Closes the service window in the back of a robot's sensor column, and carries a radio inside.

- Datum: the column's back face, and heights above the floor.
- Window: 96 mm wide, from 404 to 540 mm.
- Column walls: 141 mm apart inside, 2.5 mm thick. Each has two clearance holes for M6, 25 mm in front of the back face, at 454 and 530 mm. Beside each wall the back has a notch 8 mm wide, from 440 to 544 mm.
- Radio: 84 × 110 × 22 mm, 0.26 kg, with two M4 threads 80 mm apart in its back. Its cables leave at the bottom.
- Room: an emergency stop begins at 573 mm, and a fan ends at 377 mm.
- It comes off with hand tools and shows no screws from behind, apart from the radio's.
- Indoors, dust, 3 g knocks. 120 a year.

With the screws at the sides, the cover needs something inside the column walls for them to pull on. Two ears run forward through the notches, each with two M6 clinch nuts, so nobody has to hold a nut.

The ears measure 140 mm across, 0.5 mm less than the walls on each side. They slip in freely, and the screws spring them outward.

The rest is a shallow box, 174 mm high, from 394 to 568 mm. It overlaps the window all round and stays clear of stop button and fan. At 30 mm deep it takes the 22 mm radio with 6 mm left to the column. Two clearance holes in its back, 80 mm apart, take the radio's screws.

It is 2 mm 5052, laser cut and folded from one blank. The bends stop short of the corners, which leaves small reliefs there and saves welding. The free edges stand 0.3 mm off the column's back, so the paint doesn't rub.

The part in OpenSCAD (millimetres):

```openscad
// Rear cover. y runs to the rear, with the column's back face at y = 120; z is the height above the floor.

$fn = 96;
eps = 1;

COLUMN_X = 73;
COLUMN_BACK = 120;
COLUMN_T = 2.5;
COVER_PLAY = 0.5;
COVER_T = 2;
COVER_BACK = 150;
COVER_Z = 481;
COVER_H = 174;
COVER_SCREWS = [[95, 454], [95, 530]];
COVER_EAR = [83, 492, 102];  // front edge, middle, height
RADIO_Z = 503;
RADIO_SCREWS = [[0, -40], [0, 40]];
CLEAR_4 = 4.5;
CLINCH_6 = 8.7;  // hole

COVER_FIT = COLUMN_X - COLUMN_T - COVER_PLAY;

half = COVER_FIT;
edge = COLUMN_BACK + 0.3;
ear_front = COVER_EAR[0];
ear_z = COVER_EAR[1];
ear_h = COVER_EAR[2];
corner = 2 * COVER_T;  // the bends end here, and leave a relief at each corner

// A hole through sheet that lies below z = 0.
module pierce(d, thickness) {
    translate([0, 0, -thickness - 0.5])
        cylinder(d = d, h = thickness + 1);
}

// A block from front to COVER_BACK with its two rear corners rounded.
module rounded_back(width, front, back, radius) {
    hull() {
        translate([-width / 2, front])
            square([width, back - radius - front]);
        for (side = [-1, 1])
            translate([side * (width / 2 - radius), back - radius])
                circle(radius);
    }
}

// The edge of a sheet folded to a U that opens to the front; the inner radius is the thickness.
module folded(width, front) {
    difference() {
        rounded_back(width, front, COVER_BACK, 2 * COVER_T);
        rounded_back(width - 2 * COVER_T, front - eps, COVER_BACK - COVER_T, COVER_T);
    }
}

// Side view (y, z) of what is cut away in front of the edge, around the ears.
module ear_cut() {
    difference() {
        translate([ear_front - eps, COVER_Z - COVER_H / 2])
            square([edge - ear_front + eps, COVER_H]);
        translate([ear_front - 2 * eps, ear_z - ear_h / 2])
            square([COVER_BACK, ear_h]);
    }
}

module cover() {
    difference() {
        union() {
            // back and sides, with the ears
            difference() {
                translate([0, 0, COVER_Z])
                    linear_extrude(COVER_H - 2 * (corner + 1), center = true)
                        folded(2 * half, ear_front);
                rotate([90, 0, 90])
                    linear_extrude(2 * COLUMN_X, center = true)
                        ear_cut();
            }
            // back, top and bottom
            translate([0, 0, COVER_Z])
                rotate([0, 90, 0])
                    linear_extrude(2 * (half - corner - 1), center = true)
                        folded(COVER_H, edge);
        }
        for (side = [-1, 1], p = COVER_SCREWS)
            translate([side * half, p[0], p[1]])
                rotate([0, side * 90, 0])
                    pierce(CLINCH_6, COVER_T);
        for (p = RADIO_SCREWS)
            translate([p[0], COVER_BACK, RADIO_Z + p[1]])
                rotate([-90, 0, 0])
                    pierce(CLEAR_4, COVER_T);
    }
}

cover();
```
